Design the top of an outrunner's rotor. It joins the shaft, the magnet ring and the propeller, and spins at up to 25,500 rpm with 0.075 N m peak torque and 3.3 N thrust.

Heights are from the motor's mounting face. The shaft has a 5.53 mm seat from a shoulder at 15.6 mm up to 18.6 mm, and the propeller must sit at 19.3 mm. A steel ring, 22.9 mm bore and 25.2 mm outside, ends at 14.3 mm. Inside it fourteen magnets, each 21 degrees of arc and 1.2 mm thick, reach up to 13 mm and have to be evenly spaced by hand. The fixed coils below reach 14.3 mm height out to a radius of 9 mm, and they need cooling air.

8,000 a year.

Balance and a true air gap ask for one turned piece. The shaft's bore and the spigot for the ring are cut in the same chucking, in 7075 aluminium, which is light and does not disturb the magnets' field.

The 5.5 mm bore gives 0.03 mm of press on the shaft over 2.8 mm. The spigot is 22.95 mm, a 0.05 mm press in the ring, and a 25.2 mm flange stops it at 14.3 mm.

The spigot's lower end is milled into fourteen fingers 0.8 mm wide. The gaps between magnets are about 0.9 mm, so the fingers space them without a jig, and the solid band above stops them at 13 mm.

The crown slopes from the hub down to the rim and stays 0.5 mm or more above the coils. Six vents between 1.7 mm spokes pass the cooling air. The hub is 10.5 mm across, and its flat top carries the propeller.

CAD program (build123d, mm):

```python
"""Bell."""

import math
from build123d import *

WINDOW_R = 1.1
STATOR_H = 8
STATOR_Z = 5
POLES = 14
RING_D, RING_BORE, RING_Z, RING_H = 25.2, 22.9, 3.7, 10.6
RING_PRESS = 0.05
BELL_Z = RING_Z + RING_H
SPIGOT_H, SPIGOT_BORE = 2.5, 21.3
FINGER_W, MAGNET_TOP = 0.8, STATOR_Z + STATOR_H  # the spigot ends in fingers that space the magnets, which stop between them
BELL_RIM, BELL_CROWN, HUB_D, HUB_Z, SEAT_Z = 1, (6, 17.5), 10.5, 15.6, 19.3
VENTS = 6
VENT_R = (5.8, 9.7)
VENT_SPOKE = 1.7
SHAFT_SEAT = 5.5


def polar(along, across, angle):
    """A point given along and across a line from the origin."""
    c, s = math.cos(math.radians(angle)), math.sin(math.radians(angle))
    return along * c - across * s, along * s + across * c


def turned(profile):
    """The section (radius, z) of a round piece."""
    with BuildSketch(Plane.XZ) as section:
        Polygon(*profile, align=None)
    return section.sketch


def between_spokes(inner, outer, count, spoke, radius):
    """The opening on +x between two of count spokes."""
    with BuildSketch() as window:
        Circle(outer)
        Circle(inner, mode=Mode.SUBTRACT)
        apex = spoke / 2 / math.sin(math.pi / count)
        Polygon((apex, 0), *[Vector(apex, 0) + Vector(polar(3 * outer, 0, s * 180 / count)) for s in (-1, 1)], align=None, mode=Mode.INTERSECT)
        fillet(window.vertices(), radius)
    return window.sketch


def bell_vent():
    return between_spokes(*VENT_R, VENTS, VENT_SPOKE, WINDOW_R)


def magnet_seat():
    return between_spokes(SPIGOT_BORE / 2 - WINDOW_R - 0.1, RING_BORE / 2 + WINDOW_R + 0.1, POLES, FINGER_W, WINDOW_R)


spigot, rim, hub, bore = (RING_BORE + RING_PRESS) / 2, RING_D / 2, HUB_D / 2, SHAFT_SEAT / 2
profile = [(bore + 0.2, HUB_Z), (hub, HUB_Z), (SPIGOT_BORE / 2, BELL_Z + 0.2), (SPIGOT_BORE / 2, BELL_Z - SPIGOT_H),
           (spigot - 0.2, BELL_Z - SPIGOT_H), (spigot, BELL_Z - SPIGOT_H + 0.2), (spigot, BELL_Z), (rim, BELL_Z),
           (rim, BELL_Z + BELL_RIM - 0.4), (rim - 0.4, BELL_Z + BELL_RIM), BELL_CROWN, (hub, BELL_CROWN[1] + 0.7),
           (hub, SEAT_Z - 0.2), (hub - 0.2, SEAT_Z), (bore, SEAT_Z), (bore, HUB_Z + 0.2)]
vent, seat = bell_vent(), magnet_seat()
with BuildPart() as bell:
    revolve(turned(profile), Axis.Z)
    for k in range(VENTS):
        extrude(vent.rotate(Axis.Z, k * 360 / VENTS), SEAT_Z, mode=Mode.SUBTRACT)
    for k in range(POLES):
        extrude(seat.rotate(Axis.Z, k * 360 / POLES), MAGNET_TOP, mode=Mode.SUBTRACT)

result = bell.part
```
